On each side of a robot's elbow, a sleeve on the 80 mm shaft stands between the aluminium forearm and the inner ring of a tapered roller bearing, passes on the shaft nut's 40 kN, and is the track for a 90 mm lip seal. From the forearm's face, the fork's lug starts at 16 mm with a 95 mm hole, the seal lies at 21 to 29, and the bearing starts at 40, with its cage up to 4 mm nearer. The sleeve is pushed through the fitted seal from the forearm's side, bearing end first, and the seal's free lip measures 88.8 mm; 600 are needed a year. The length of the two sleeves sets the preload of the elbow's bearings.

The aluminium decides the foot. A plain 90 mm sleeve would press on it with 40,000 / 1,335 = 30 MPa. A collar 112 mm across brings that down to about 9. It is 8 mm thick, which leaves 8 to the lug.

The seal decides the other end. The last 4 mm are a nose of 86 mm, which enters the 88.8 mm lip freely and also keeps clear of the bearing's cage. Behind it a 20° taper opens the lip up to the 90 mm track. The track runs to about 30.5 mm from the forearm, just past the seal.

The length is 40 mm nominal. The castings' tolerances are far coarser than the preload allows, so one sleeve of each pair is left over length and faced to the measured stack at assembly. The bore is 80.04, a sliding fit on the shaft. I turn it from hollow C45 bar, which saves boring out the middle, and grind the track for the lip.

CAD program (build123d, mm):

```python
"""Elbow sleeve."""

import math
from dataclasses import dataclass
from types import SimpleNamespace as Sizes
from build123d import *

X, Y, Z = Vector(1, 0, 0), Vector(0, 1, 0), Vector(0, 0, 1)
PLAY = 0.04  # added to the shaft's diameter, for a bore that slides on it
ELBOW_PIVOT = Sizes(
    bearing=(80, 110, 20), cup=16, nose=86, seal=(90, 100, 8), collar=(112, 8), boss=72, gap=88, face=150, seat=112, lug=146,
    cap=134, circle=122, nut=(75, 2, 98, 13), hub=67, lock=228,
)
CAGE_ROOM = 4  # behind a cup's back
SEAL_LEAD = Sizes(angle=20, room=7)  # the taper that opens a fork's seal; from the cage's room to that seal


def across(axis, u, v, h):
    """The point (u, v) of a section at h along an axis: (x, y) along Z, (x, z) along Y, (y, z) along X."""
    return Vector(u, v, h) if axis.Z else Vector(u, h, v) if axis.Y else Vector(h, u, v)


def spot(at, up=Z):
    """The place of a round piece or feature: its z along up."""
    x = Y if abs(up.X) > 0.9 else X
    return Plane(at, x_dir=x - up * x.dot(up), z_dir=up).location


def rounded(corners):
    """Counter-clockwise corners (u, v, radius) as the circles that round them."""
    circles = []
    for before, (u, v, r), after in zip([corners[-1], *corners], corners, [*corners[1:], corners[0]]):
        a, b = (Vector(p[0] - u, p[1] - v).normalized() for p in (before, after))
        turn = b.cross(a).Z
        centre = Vector(u, v) + (a + b) * (r / abs(turn) if r else 0)
        circles.append((centre.X, centre.Y, math.copysign(r, turn)))
    return circles


def belt(circles, axis=Z, h=0, grow=0):
    """The outline drawn counter-clockwise round circles (u, v, radius); a negative radius is a hollow, 0 a sharp corner."""
    circles = [(u, v, r + grow) for u, v, r in circles]

    def on(circle, angle):
        return across(axis, circle[0] + circle[2] * math.cos(angle), circle[1] + circle[2] * math.sin(angle), h)

    if len(circles) == 1:
        return Wire.make_circle(circles[0][2], Plane(spot(across(axis, *circles[0][:2], h), axis)).rotated(tuple(axis * 200)))
    pairs = list(zip(circles, [*circles[1:], circles[0]]))
    normals = [math.atan2(b[1] - a[1], b[0] - a[0]) - math.acos((a[2] - b[2]) / math.dist(a[:2], b[:2])) for a, b in pairs]
    edges = []
    for (a, b), came, goes in zip(pairs, [normals[-1], *normals], normals):
        sweep = (goes - came) % math.copysign(math.tau, a[2])
        if a[2]:
            edges.append(Edge.make_three_point_arc(on(a, came), on(a, came + sweep / 2), on(a, goes)))
        edges.append(Edge.make_line(on(a, goes), on(b, goes)))
    return Wire(edges)


def half_section(profile):
    """The face that is revolved about z, from points (diameter, z)."""
    points = [p for p, q in zip(profile, [*profile[1:], profile[0]]) if math.dist(p, q) > 1e-6]
    return Face(Wire.make_polygon([(d / 2, 0, z) for d, z in points]))


def tube(bore, d, start, end):
    return [(bore, start), (d, start), (d, end), (bore, end)]


def broken(profile, size=0.5):
    """A counter-clockwise profile with its square outer corners chamfered."""
    points = []
    for before, corner, after in zip([profile[-1], *profile], profile, [*profile[1:], profile[0]]):
        a, b = (Vector((p[0] - corner[0]) / 2, p[1] - corner[1]) for p in (before, after))
        if corner[0] and b.cross(a).Z > 0 and abs(a.dot(b)) < 1e-9 and min(a.length, b.length) > 2 * size:
            points += [(corner[0] + 2 * size * way.X, corner[1] + size * way.Y) for way in (a.normalized(), b.normalized())]
        else:
            points.append(corner)
    return points


def machine(features):
    """Takes the features off the part that is being built."""
    for feature in features:
        cutter = feature.solid()
        add([spot(at, feature.up) * cutter for at in feature.at], mode=Mode.SUBTRACT, clean=False)


@dataclass
class Turned:
    """cuts: what is drilled or milled after turning; mouth: the radius that rounds the upper end of its bore."""

    profile: list
    cuts: list = ()
    thread: Sizes = None
    mouth: float = 0


def fork_sleeve(pivot):
    """Its collar spreads the nut's force, 40 kN at the elbow and 30 kN at the wrist, to about 10 MPa on the forearm's aluminium. Its
    nose enters the seal from the air side, and the taper behind it opens the lip."""
    bore, track, nose, (collar, thick) = pivot.bearing[0] + PLAY, pivot.seal[0], pivot.nose, pivot.collar
    length, taper = pivot.seat - pivot.boss, (track - nose) / 2 / math.tan(math.radians(SEAL_LEAD.angle))
    neck = length - CAGE_ROOM
    return Turned([
        (bore, 0), (collar, 0), (collar, thick), (track, thick), (track, neck - taper), (nose, neck), (nose, length), (bore, length)
    ])


ELBOW_SLEEVE = fork_sleeve(ELBOW_PIVOT)
piece = ELBOW_SLEEVE

with BuildPart() as part:
    revolve(half_section(broken(piece.profile)), Axis.Z)
    if r := piece.mouth:
        bore, top = max(piece.profile, key=lambda p: (p[1], -p[0]))
        flare = rounded([(0, top - r - 1, 0), (bore / 2, top - r - 1, 0), (bore / 2, top, r), (bore, top, 0), (0, top + r, 0)])
        revolve(Face(belt(flare, Y)), Axis.Z, mode=Mode.SUBTRACT)
    if t := piece.thread:
        revolve(half_section(tube(t.root, t.d, t.end, t.shoulder)), Axis.Z, mode=Mode.SUBTRACT)
    machine(piece.cuts)

result = part.part
```
